On a workshop grinder the switchgear sits behind a cover on the column's side and must come out with it for service. From the lower front screw as datum, the four M5 screws lie on 159 mm across and 182 mm up. The opening is a cross: one arm spans -9 to 175 mm across and 11 to 168 mm up, the other 13 to 147 mm across and -11 to 198 mm up. The cover carries a DIN rail on two M4 screws at 41 and 99 mm across, 39 mm up; a transformer with feet 48 mm apart, centred 143 mm across and 42 mm up, its foot 44 mm high and its core 26 mm wide and 54 mm high; and three M20 cable glands. Together these weigh about 1 kg. An M5 weld stud on the cover's inner face, 28 mm across and 174 mm up, takes its earth wire; a second, 23.5 mm across and 130 mm up, holds the clip for the wires that run into the column. Conducting grit must stay out. Yearly need: 400.

Everything here fastens through a flat face, so the cover is a flat laser-cut plate, 194 x 229 mm, without folds. It overlaps the cross-shaped opening by at least 4 mm all round, which leaves a continuous land for a gasket. I take 3 mm S235: it carries 1 kg of gear easily and stays flat between screws 182 mm apart without a folded rim.

The glands stand in a column 35.5 mm apart, so their 24 mm hexagons stay clear of each other. Their holes are 20.5 mm. The transformer's two holes are slots with 24 mm of travel, but its screws must sit from 39 to 42 mm above the datum. Lower than 38 mm, its core strikes the column's wall below the opening's wide arm; higher than 42.75 mm, its foot bares the slots' lower ends and grit gets in. The corners are rounded to 2 mm, and powder coating protects the plate. The two studs, which the program doesn't draw, are welded on before coating and masked: gasket and coating insulate the cover from the column, so its earth wire must be on before the gear is live.

The part in CadQuery (millimetres):

```python
"""Electrical cover: x runs inward from its outer face, y to the rear, z up from the floor. The datum, the lower front screw, lies at y 17, z 611."""

import cadquery as cq

CLEAR = {4: 4.5, 5: 5.5, 6: 6.6, 8: 9, 10: 11, 12: 13.5}
COVER_Y, COVER_Z, COVER_T = (2, 196), (592, 821), 3
COVER_SCREWS = [(y, z) for y in (17, 176) for z in (611, 793)]
COVER_GLANDS = [(131, 765 - 35.5 * k) for k in range(3)]
RAIL_SCREWS = [(58, 650), (116, 650)]
TRANSFORMER_Y, TRANSFORMER_Z, TRANSFORMER_HOLES, TRANSFORMER_SLOT = 160, 653, 48, (-19, 5)
TRANSFORMER_SCREWS = [(TRANSFORMER_Y + way * TRANSFORMER_HOLES / 2, TRANSFORMER_Z) for way in (-1, 1)]
GLAND_PLAY = 0.5

slot_length = TRANSFORMER_SLOT[1] - TRANSFORMER_SLOT[0] + CLEAR[4]
slot_centres = [(y, z + sum(TRANSFORMER_SLOT) / 2) for y, z in TRANSFORMER_SCREWS]

cover = (
    cq.Workplane("YZ")
    .moveTo(sum(COVER_Y) / 2, sum(COVER_Z) / 2)
    .rect(COVER_Y[1] - COVER_Y[0], COVER_Z[1] - COVER_Z[0])
    .extrude(COVER_T)
    .edges("|X")
    .fillet(2)
    .pushPoints(COVER_SCREWS)
    .circle(CLEAR[5] / 2)
    .cutBlind(COVER_T)
    .pushPoints(RAIL_SCREWS)
    .circle(CLEAR[4] / 2)
    .cutBlind(COVER_T)
    .pushPoints(COVER_GLANDS)
    .circle((20 + GLAND_PLAY) / 2)
    .cutBlind(COVER_T)
    .pushPoints(slot_centres)
    .slot2D(slot_length, CLEAR[4], 90)
    .cutBlind(COVER_T)
)

result = cover
```
